- The fixed half of a direct-drive camera gimbal joint, three per craft.
- Datum: face on the carrying link, z toward the output.
- Link: 18 mm bore, four M2 screws on a 26.4 mm circle, a 3 mm lead sleeve 12.5 mm off axis, midway between two screws. The tightest seat is 33.2 mm wide.
- Two flanged bearings, 12 x 3.5 mm, flange 13.6 x 0.8. The front one must slide for preload.
- Stator: 25 mm outside, 14 mm bore, z 6.2 to 11.2.
- Ring-shaped sensor board: 30.4 mm outside, 16.4 mm bore, 0.8 thick, with small parts on top, under the stator's windings, which begin at z 5.3.
- Rotor: 30 mm across up to z 16.3, where the next link begins. Its lug, 4 mm wide, reaches radius 16.3 at z 15 to 16.3. With the joint at zero it stands opposite the lead sleeve; from there it must stop after about 133 degrees clockwise and 103 anticlockwise, seen from the output.
- Load: 1.45 N m bending, 0.06 N m torque. Showers.
- 900 a year.

Bearings, stator and pilot must share one axis, so the housing is turned from 6061-T6. Only the holes and the stop notch are milled or drilled afterwards.

A central tube carries the stator outside, on 13.96 mm, and both bearings inside, in one straight 12.02 mm bore. The rear bearing's flange stops in a recess. The front one's flange stays 0.5 mm clear of the tube's end, so it can slide under the preload. A 16 mm shoulder holds the stator 3 mm above the floor, which leaves room for the board and its parts.

The outside is 33 mm. A 1 mm skirt laps the rotor with 0.5 mm of air, which keeps spray from a direct path. It ends at z 15.8, 0.5 mm short of the next link.

The notch in the skirt's end gives the lug its stops. Its floor lies 0.5 mm below the lug. A 6 mm cutter makes it in one arc.

The part in FreeCAD (millimetres):

```python
"""Joint housing."""

import math

import FreeCAD as App
import Part
from FreeCAD import Vector

LEAD_IN = 0.3  # chamfers at the tube's end, inside and out
JOINT_D, JOINT_L, JOINT_BORE, JOINT_BACK = 33, 15.8, 31, 3.2
JOINT_PILOT_D, JOINT_PILOT_H, JOINT_PCD, JOINT_WIRE_R, JOINT_WIRE_D = 18, 1, 26.4, 12.5, 3
BEARING_SEAT_D = 12.02
RECESS_D, RECESS_Z, TUBE_D, TUBE_Z, STATOR_SEAT_D, STATOR_Z = 15.5, 1.6, 13.96, 11, 16, 6.2
NOTCH_Z, NOTCH_ENDS, NOTCH_CUTTER_D = 14.5, (130, 100), 6


def polar(r, angle, z=0):
    """The point at radius r and angle (degrees) about Z."""
    a = math.radians(angle)
    return Vector(r * math.cos(a), r * math.sin(a), z)


HOUSING_PROFILE = [(JOINT_PILOT_D / 2 - 0.33, -JOINT_PILOT_H), (JOINT_PILOT_D / 2 - 0.03, 0.3 - JOINT_PILOT_H), (JOINT_PILOT_D / 2 - 0.03, 0), (JOINT_D / 2 - 0.5, 0), (JOINT_D / 2, 0.5), (JOINT_D / 2, JOINT_L)]
HOUSING_BORE = [(RECESS_D / 2, -JOINT_PILOT_H), (RECESS_D / 2, RECESS_Z), (BEARING_SEAT_D / 2 + 0.3, RECESS_Z), (BEARING_SEAT_D / 2, RECESS_Z + 0.3), (BEARING_SEAT_D / 2, TUBE_Z - LEAD_IN)]
NOTCH_R, NOTCH_START, NOTCH_SWEEP = (JOINT_D + JOINT_BORE) / 4, 180 - NOTCH_ENDS[0], sum(NOTCH_ENDS)

corners = [*HOUSING_PROFILE, (JOINT_BORE / 2, JOINT_L), (JOINT_BORE / 2, JOINT_BACK), (STATOR_SEAT_D / 2, JOINT_BACK), (STATOR_SEAT_D / 2, STATOR_Z), (TUBE_D / 2, STATOR_Z),
           (TUBE_D / 2, TUBE_Z - LEAD_IN), (TUBE_D / 2 - LEAD_IN, TUBE_Z), (BEARING_SEAT_D / 2 + LEAD_IN, TUBE_Z), *HOUSING_BORE[::-1]]
points = [Vector(x, 0, z) for x, z in corners]
profile = Part.Face(Part.makePolygon(points + points[:1]))
housing = profile.revolve(Vector(0, 0, 0), Vector(0, 0, 1), 360)

holes = [Part.makeCylinder(1, JOINT_L, polar(JOINT_PCD / 2, 45 + 90 * i, -JOINT_PILOT_H)) for i in range(4)]  # M2
holes.append(Part.makeCylinder(JOINT_WIRE_D / 2, JOINT_L, Vector(JOINT_WIRE_R, 0, -JOINT_PILOT_H)))

# The notch: an arc slot with round ends
cutter_r = NOTCH_CUTTER_D / 2
inner, outer = NOTCH_R - cutter_r, NOTCH_R + cutter_r
notch_end, notch_middle = NOTCH_START + NOTCH_SWEEP, NOTCH_START + NOTCH_SWEEP / 2
start_tip = polar(NOTCH_R, NOTCH_START, NOTCH_Z) + polar(cutter_r, NOTCH_START - 90)
end_tip = polar(NOTCH_R, notch_end, NOTCH_Z) + polar(cutter_r, notch_end + 90)
inner_start, inner_end = polar(inner, NOTCH_START, NOTCH_Z), polar(inner, notch_end, NOTCH_Z)
outer_start, outer_end = polar(outer, NOTCH_START, NOTCH_Z), polar(outer, notch_end, NOTCH_Z)
slot = Part.Wire([
    Part.Arc(outer_start, polar(outer, notch_middle, NOTCH_Z), outer_end).toShape(),
    Part.Arc(outer_end, end_tip, inner_end).toShape(),
    Part.Arc(inner_end, polar(inner, notch_middle, NOTCH_Z), inner_start).toShape(),
    Part.Arc(inner_start, start_tip, outer_start).toShape(),
])
notch = Part.Face(slot).extrude(Vector(0, 0, JOINT_L - NOTCH_Z))

result = housing.cut(holes).cut(notch).removeSplitter()
Part.show(result)
```
